In a rope hoist, this piece rides in the greased groove of the steel drum and pushes an acetal rope guide along as the drum turns, at 0.4 m/s in the groove and with up to 400 N along the drum's axis: 260 N from a loaded rope that leans 15 degrees, and the rest from the guide's friction. Measured from that axis, the groove has its root at 57.5 mm, its land at 59.4 mm, a profile radius of 2.7 mm and a left-hand pitch of 5.5 mm. The guide's front face stands 64 mm out, and two 9.5 mm rods run through the guide parallel to the drum, one 79.5 mm out and 15 mm above the axis, the other 97 mm out and 7 mm below it. The piece's seat in the guide leans 0.87 degrees, so that the flat piece lies along the groove; the yearly need is 200.

A pin in the groove would touch at one spot and wear, so I use a curved blade that lies in about 50 mm of it. Phosphor bronze runs well on greased steel.

The blade is 4.76 mm thick with its inner edge at 57.8 mm radius, so it dips 1.6 mm below the land and stays 0.3 mm off the root. The edge's corners are rounded to 2 mm, which leaves about 0.2 mm of play on each side. If the load spreads evenly, 400 N on 50 x 1.6 mm is 5 MPa.

Behind the guide's face, an 18 mm wide tang reaches 87 mm from the axis. There it fits between the two rods, with about 4 mm to the upper one and 5 mm to the lower. Two 5.5 mm holes take M5 screws. They are drilled first, and then hold the blank down while its outline is milled and its edge is rounded from each side.

CAD program (FreeCAD, mm):

```python
"""Follower."""

import math

import FreeCAD as App
import Part
from FreeCAD import Vector

HEAVY = 4.76
CLEAR = {2: 2.4, 3: 3.4, 4: 4.5, 5: 5.5, 6: 6.6, 8: 9}  # ISO 273 clearance holes


def bore(shape, d, start, end, *places):
    for x, y in places:
        shape = shape.cut(Part.makeCylinder(d / 2, end - start, Vector(x, y, start)))
    return shape


def outline(points, radii):
    """A flat face through corners, rounded by one radius for each."""
    points = [Vector(x, y, 0) for x, y in points]
    corners = []
    for i, (point, r) in enumerate(zip(points, radii)):
        a = (points[i - 1] - point).normalize()
        b = (points[(i + 1) % len(points)] - point).normalize()
        if r:
            half = a.getAngle(b) / 2
            t = r / math.tan(half)
            middle = point + (a + b).normalize() * (r / math.sin(half) - r)
            corners.append((point + a * t, middle, point + b * t))
        else:
            corners.append((point, None, point))
    edges = []
    for i, (start, middle, end) in enumerate(corners):
        if middle is not None:
            edges.append(Part.Arc(start, middle, end).toShape())
        edges.append(Part.LineSegment(end, corners[(i + 1) % len(corners)][0]).toShape())
    return Part.Face(Part.Wire(edges))


DRUM_Y = 57
GUIDE_Y = (-50, -7)
FOLLOWER_R, FOLLOWER_NOSE, FOLLOWER_HORN, FOLLOWER_TIP = 57.8, 2, (14, 25), 57  # its back leaves the guide's front, and it ends, so far from its middle
TANG_END = -87
TANG_Z = (-12, 6)
TANG_RADII = (5, 3.5)
FOLLOWER_SCREWS = [(-70, -3), (-81, -3)]
FOLLOWER_BACK = GUIDE_Y[1] - DRUM_Y


def follower_outline():
    (low, high), (knee, tip), (corner, neck), back = TANG_Z, FOLLOWER_HORN, TANG_RADII, FOLLOWER_BACK
    return outline([(TANG_END, low), (back + 1, low), (-FOLLOWER_TIP, -tip), (0, -tip), (0, tip), (-FOLLOWER_TIP, tip), (back, knee), (back, high), (TANG_END, high)], [corner, neck, 2, 0, 0, 2, 2, neck, corner])


blade = follower_outline().extrude(Vector(0, 0, HEAVY))
blade = blade.cut(Part.makeCylinder(FOLLOWER_R, HEAVY))

# its edge is rounded to the groove
nose = [e for e in blade.Edges if isinstance(e.Curve, Part.Circle) and abs(e.Curve.Radius - FOLLOWER_R) < 1e-4]
blade = blade.makeFillet(FOLLOWER_NOSE, nose)

blade = bore(blade, CLEAR[5], 0, HEAVY, *FOLLOWER_SCREWS)

result = blade
Part.show(result)
```
